The far end of a valve's guide tube has to be closed against dirt and fingers, with a piece that can be taken off for service. The tube is 66 mm across; its last 10 mm is stepped down to an external M62 x 1.5 thread, with a 56 mm bore running right through, and a 55 mm slider inside comes to 3 mm from the tube's very end at each opening. Nothing presses on the closure in use beyond a knock from outside, in room air at up to 80 °C.

A plug in the bore would meet the slider, which comes within 3 mm of the tube's end. So the closure is a cup that screws over the outside thread and leaves the whole bore free.

It is turned from 6061-T6 bar and anodised to resist handling. The inside is 10.5 mm deep for a 10 mm thread, so the cup's rim seats on the tube's shoulder before its floor touches. The slider then stops 3.5 mm short of the floor.

The outside is 67 mm, 1 mm more than the tube, which leaves 2.5 mm of wall at the thread. The floor is 3 mm thick, and the total length is 13.5 mm. A 1 mm chamfer takes the sharp edge off the outer rim.

CAD program (CadQuery, mm):

```python
"""End cap. A cup over the tube's end, so that the bore runs on inside it."""

import cadquery as cq

TUBE_THREAD = 62
CAP_D, CAP_T, CAP_FLOOR = 67, 13.5, 3

result = (
    cq.Workplane("XY")
    .circle(CAP_D / 2)
    .extrude(CAP_T)
    .faces(">Z")
    .edges()
    .chamfer(1)
    .cut(cq.Workplane("XY").circle(TUBE_THREAD / 2).extrude(CAP_T - CAP_FLOOR))
)
```
